We need the pinion that sits on a servo motor's shaft and drives a robot's vertical axis. Measure down from the motor's flange. The shaft is Ø32 and ends at 58 mm, with a shoulder of Ø38 at 4 mm, a 10 × 8 key 32 long, and an M12 thread in its end. An M12 screw with a hardened washer, Ø44 by 8, clamps the pinion against the shoulder.

It meshes with a wheel of 79 teeth, module 2.5, 20°, whose teeth lie between 31 and 57 mm; the centres are 130 mm apart. Motor and pinion are lowered together through a Ø76 hole. Peak torque is 68 N m in both directions, top speed 3,000 rpm, in grease. We build 300 a year.

The centre distance leaves 2 × 130 / 2.5 − 79 = 25 teeth, so the tip circle is Ø67.5 and passes the Ø76 hole. At peak the teeth carry 68 / 0.03125 = 2.2 kN. Over the wheel's 26 mm that bends them with about 100 MPa, which is modest. Wear decides the steel: the pinion turns 3.2 times for each turn of the wheel, so I take 16MnCr5, hobbed and case-hardened. Hardening warps the teeth a little, so their flanks are ground afterwards, as is the bore.

The teeth are 30 mm wide and overlap the wheel by 2 mm at each end, so small errors in height cost no contact. Behind them the hub drops to Ø50, below the tooth roots at Ø56, and the hob runs out freely. It still leaves 5 mm of steel over the keyway's corners.

The whole piece is 55 mm long. It therefore stands 1 mm past the shaft's end, and the washer clamps the pinion and not the shaft.

CAD program (build123d, mm):

```python
"""Pinion of J1, the vertical axis. z = 0 is its lower end, 59 mm below the motor's flange, and z points up to the flange."""

import math
from typing import NamedTuple
from build123d import *

X = Vector(1, 0, 0)
Z = Vector(0, 0, 1)


def polar(radius, *angles):
    return [(radius * math.cos(math.radians(a)), radius * math.sin(math.radians(a))) for a in angles]


def ring(radius, count, phase=0):
    return polar(radius, *(phase + 360 * k / count for k in range(count)))


def facing(origin, normal, x_dir=X):
    return Plane(origin, x_dir=x_dir, z_dir=normal)


def outline(*corners):
    """A face on XY through corners (x, y) or (x, y, radius)."""
    area = sum(a[0] * b[1] - a[1] * b[0] for a, b in zip(corners, corners[1:] + corners[:1]))
    face = Face(Wire.make_polygon([c[:2] for c in (corners if area > 0 else corners[::-1])]))
    for x, y, radius in (c for c in corners if len(c) == 3):
        face = face.fillet_2d(radius, [face.vertices().sort_by_distance((x, y, 0))[0]])
    return face


def profile(*corners):
    """A half section (radius, z) to revolve about Z."""
    return Plane.XZ * outline(*corners)


class Motor(NamedTuple):
    """In the motor's own coordinates the flange sits on z = 0 and the shaft points to -z. A plug is (z, y, diameter, reach along x, way its cable leaves, length of its tail); one beyond the cap stands on its end face."""

    name: str
    frame: int
    pilot: float
    pcd: int
    screw: int
    screw_length: int
    shaft: int
    shaft_length: int
    key: tuple
    end_tap: int
    length: int
    cap: tuple
    kg: float
    plugs: tuple
    panel: tuple = ()  # a raised cover on the +y side: x and z of its middle, width and length
    rim: int = 0  # how far the foot of the cap stands out

    @property
    def flange(self):
        return round(self.frame / 10)

    @property
    def spots(self):
        return ring(self.pcd / 2, 4, 45)

    @property
    def key_at(self):
        """DIN 6885: the key's underside on the floor of the shaft's keyway."""
        return facing((self.shaft / 2 - KEY_SUNK[self.key[0]], 0, 4 + self.key[2] / 2 - self.shaft_length), X, Z)

    def room(self, part):
        """Outer radius and both ends of a part inside the housing."""
        return {"front bearing": (0.9 * self.shaft + 3, 0.04 * self.length, 0.12 * self.length), "stator": (0.38 * self.frame, 0.14 * self.length, 0.66 * self.length),
                "rear bearing": (0.9 * self.shaft + 3, 0.68 * self.length, 0.76 * self.length), "brake": (0.36 * self.frame, 0.78 * self.length, 0.97 * self.length)}[part]


KEY_SUNK, KEY_RISE = {6: 3.5, 8: 4, 10: 5}, {6: 2.8, 8: 3.3, 10: 3.3}  # DIN 6885 keyway depths in shaft and hub
MOTOR_SHOULDER = 4
MOTOR_155 = Motor("AC servo motor 155 flange, 400 V, 4.4 kW, 28 N m, 16 A, 3000 rpm top, with 24 V brake, absolute encoder, thermal protector, shaft seal and plugs", 155, 130, 165, 10, 30, 32, 58, (10, 8, 32), 12, 285, (98, 31), 23,
                  ((226, 0, 34, 166, (0, 1, 0), 40), (302, 0, 20, 76, (0, 1, 0), 18)), (-10, 200, 56, 94), 7)


class Gear(NamedTuple):
    module: float
    teeth: int
    width: int
    spots: list = ()
    screw: int = 0

    @property
    def tip(self):
        return self.module * (self.teeth / 2 + 1)


PRESSURE_ANGLE = 20
BACKLASH = 0.1
J1_PINION = Gear(2.5, 25, 30)


def gear_outline(g):
    """Involute teeth, one centred on +x."""
    pitch, angle = g.module * g.teeth / 2, math.radians(PRESSURE_ANGLE)
    base, root = pitch * math.cos(angle), pitch - 1.25 * g.module

    def half(r):
        roll = math.acos(min(base / r, 1))
        return math.degrees((math.pi * g.module / 2 - BACKLASH) / (2 * pitch) + math.tan(angle) - angle - math.tan(roll) + roll)

    start, edges, step = max(base, root), [], 360 / g.teeth
    radii = (start, (start + g.tip) / 2, g.tip)
    for turn in (k * step for k in range(g.teeth)):
        rising, falling = ([polar(r, turn + way * half(r))[0] for r in radii] for way in (-1, 1))
        gap = polar(root, turn + half(start), turn + step / 2, turn + step - half(start))
        edges += [Edge.make_three_point_arc(*rising), Edge.make_three_point_arc(rising[-1], polar(g.tip, turn)[0], falling[-1]), Edge.make_three_point_arc(*falling[::-1]), Edge.make_three_point_arc(*gap)]
        if start > root:
            edges += [Edge.make_line(polar(root, turn - half(start))[0], rising[0]), Edge.make_line(falling[0], gap[0])]
    return Face(Wire(edges))


def pinion_profile(g, m):
    bore, hub, length = m.shaft / 2, round(0.78 * m.shaft), m.shaft_length + 1 - MOTOR_SHOULDER
    return [(bore, 0.5), (bore + 0.5, 0), (g.tip - 0.5, 0), (g.tip, 0.5), (g.tip, g.width), (hub, g.width), (hub, length - 0.5), (hub - 0.5, length), (bore + 0.5, length), (bore, length - 0.5)]


g = J1_PINION
m = MOTOR_155

with BuildPart() as gear:
    revolve(profile(*pinion_profile(g, m)), Axis.Z)
    extrude(gear_outline(g), m.shaft_length, dir=Z, mode=Mode.INTERSECT)
    with BuildSketch():  # DIN 6885 keyway
        Rectangle(m.shaft / 2 + KEY_RISE[m.key[0]], m.key[0], align=(Align.MIN, Align.CENTER))
    extrude(amount=m.shaft_length, mode=Mode.SUBTRACT)

result = gear.part
```
